- Joins a motor's spinning magnet ring to its shaft and gives the propeller a seat.
- Heights are from the motor's mounting face.
- Shaft: 5.03 mm seat from 13.2 to 17.5, with a 6.8 mm flange that bears up against the cap at 13.2. The propeller's 13 mm hub sits on top at 17.5, and its nut pulls the two together.
- Ring: bore 24.8 H7, outside 27, top face at 12.4. It must run true with the shaft.
- Fourteen magnets, each spanning 21°, lie inside the ring with their tops at 11. They need even spacing.
- Still windings below reach 12.3, out to radius 9.8, and need cooling air. Their core, still too, reaches 10.7 with its coating, out to radius 11.
- 25,500 rpm, 5.4 N thrust, 0.083 N·m peak.
- 8,000 a year.

Running true matters most at 25,500 rpm, so the ring's spigot and the shaft bore are turned in one chucking.

The spigot is 24.86 h7. Against the H7 ring that leaves 0.018 to 0.060 mm of interference. It is short, with 1.4 mm of full height, so retaining compound backs it up.

The 5.00 mm bore grips the shaft by 0.03 mm. The nut's pull doesn't rest on that grip, since it clamps the 4.3 mm thick hub between flange and propeller. This concentrated load and the thin 0.9 mm spigot wall are why I take 7075-T6.

Below the spigot, 14 seats 0.8 mm deep and 21.5° wide space the magnets, with 0.25° of play on each side. The ceiling at 13.2 clears the windings by 0.9 mm.

Five milled windows let air through, and between them stand five fins with ramped tops.

CAD program (build123d, mm):

```python
"""Bell cap."""

import math
from build123d import *

VENT_CORNER = 1.6
STATOR_D = 22
STATOR_Z = 6.5
LAMINATION_T, LAMINATIONS = 0.2, 20
STATOR_H = LAMINATION_T * LAMINATIONS
RING_PRESS = 0.06
AIR_GAP, MAGNET_T, MAGNET_H, MAGNET_ARC, MAGNETS = 0.2, 1.2, 5, 21, 14
MAGNET_Z = STATOR_Z + (STATOR_H - MAGNET_H) / 2
BELL_D = 27
RING_TOP = 12.4
RING_BORE = STATOR_D + 2 * (AIR_GAP + MAGNET_T)
SPIGOT_Z, SPIGOT_BORE, CAP_CEILING = MAGNET_Z + MAGNET_H, 23, 13.2
COMB_H, COMB_PLAY = 0.8, 0.25  # teeth on the spigot space the magnets; play in degrees a side
COMB_Z = SPIGOT_Z - COMB_H
CAP_HUB, CAP_TOP, FIN_INNER_Z, FIN_OUTER_Z, FIN_FLOOR, FINS = 11, 17.5, 16.9, 16, 13.6, 5
FIN_GAP = [(5.9, 2, VENT_CORNER), (17, 4.3, VENT_CORNER)]
CAP_WINDOW_R = 11.2
FIN_RAMP = [(BELL_D / 2, 26, FIN_OUTER_Z), (BELL_D / 2, 57, 13.9), (6.5, 52, FIN_INNER_Z)]  # radius, angle, height
PROP_SHAFT = 5
LEAD_IN = 0.3


def polar(radius, angle):
    return radius * math.cos(math.radians(angle)), radius * math.sin(math.radians(angle))


def rounded(corners):
    """The face inside corners (x, y, radius)."""
    points, ends, edges = [Vector(x, y) for x, y, _ in corners], [], []
    for k, (_, _, radius) in enumerate(corners):
        at = points[k]
        back, on = (points[k - 1] - at).normalized(), (points[(k + 1) % len(points)] - at).normalized()
        half = math.acos(back.dot(on)) / 2
        ends.append((at + back * radius / math.tan(half), at + on * radius / math.tan(half)))
        if radius:
            crown = at + (back + on).normalized() * radius * (1 / math.sin(half) - 1)
            edges.append(Edge.make_three_point_arc(ends[k][0], crown, ends[k][1]))
    edges += [Edge.make_line(ends[k - 1][1], ends[k][0]) for k in range(len(ends))]
    face = Face(Wire(edges))
    return face if face.normal_at().Z > 0 else -face


def section(points):
    """A half section (radius, z), to be revolved about z."""
    return Face(Wire.make_polygon([(r, 0, z) for r, z in points]))


def cap_section():
    spigot = (RING_BORE + RING_PRESS) / 2
    top = [(CAP_HUB / 2, CAP_TOP), (CAP_HUB / 2, FIN_INNER_Z), (BELL_D / 2, FIN_OUTER_Z)]
    skirt = [(spigot - LEAD_IN, COMB_Z), (spigot, COMB_Z + LEAD_IN), (spigot, RING_TOP), (BELL_D / 2, RING_TOP)]
    hollow = [(SPIGOT_BORE / 2, COMB_Z), (SPIGOT_BORE / 2, CAP_CEILING)]
    bore = [(PROP_SHAFT / 2 + LEAD_IN, CAP_CEILING), (PROP_SHAFT / 2, CAP_CEILING + LEAD_IN), (PROP_SHAFT / 2, CAP_TOP)]
    return top, skirt, hollow, bore


def fin_gap(outer):
    """The wedge between two fins, out to that radius."""
    (r0, w0, corner), (r1, w1, _) = FIN_GAP
    wide = w0 + (w1 - w0) * (outer - r0) / (r1 - r0)
    return rounded([(r0, -w0, corner), (outer, -wide, corner), (outer, wide, corner), (r0, w0, corner)])


def fin_ramp():
    a, b, c = (Vector(*polar(r, angle), z) for r, angle, z in FIN_RAMP)
    return Plane(origin=a, z_dir=(b - a).cross(c - a))


top, skirt, hollow, bore = cap_section()
with BuildPart() as ramp:
    with BuildSketch(Plane.XY.offset(FIN_FLOOR)):
        Polygon(polar(CAP_HUB / 2 + 0.5, 10), polar(BELL_D, 10), polar(BELL_D, 360 / FINS), polar(CAP_HUB / 2 + 0.5, 360 / FINS), align=None)
    extrude(amount=CAP_TOP - FIN_FLOOR)
    split(bisect_by=fin_ramp(), keep=Keep.TOP)
with BuildPart() as cap:
    revolve(section(top + skirt[::-1] + hollow + bore), Axis.Z)
    for outer, floor in ((FIN_GAP[1][0], FIN_FLOOR), (CAP_WINDOW_R, RING_TOP)):
        with BuildSketch(Plane.XY.offset(floor)):
            with PolarLocations(0, FINS):
                add(fin_gap(outer))
        extrude(amount=CAP_TOP - floor, mode=Mode.SUBTRACT)
    with PolarLocations(0, FINS):
        add(ramp.part, mode=Mode.SUBTRACT)
    with BuildSketch(Plane.XY.offset(COMB_Z)):  # a seat for each magnet
        with PolarLocations(0, MAGNETS):
            Polygon((STATOR_D / 4, 0), (BELL_D, 0), polar(BELL_D, MAGNET_ARC + 2 * COMB_PLAY), polar(STATOR_D / 4, MAGNET_ARC + 2 * COMB_PLAY), align=None)
    extrude(amount=COMB_H, mode=Mode.SUBTRACT)

result = cap.part
```
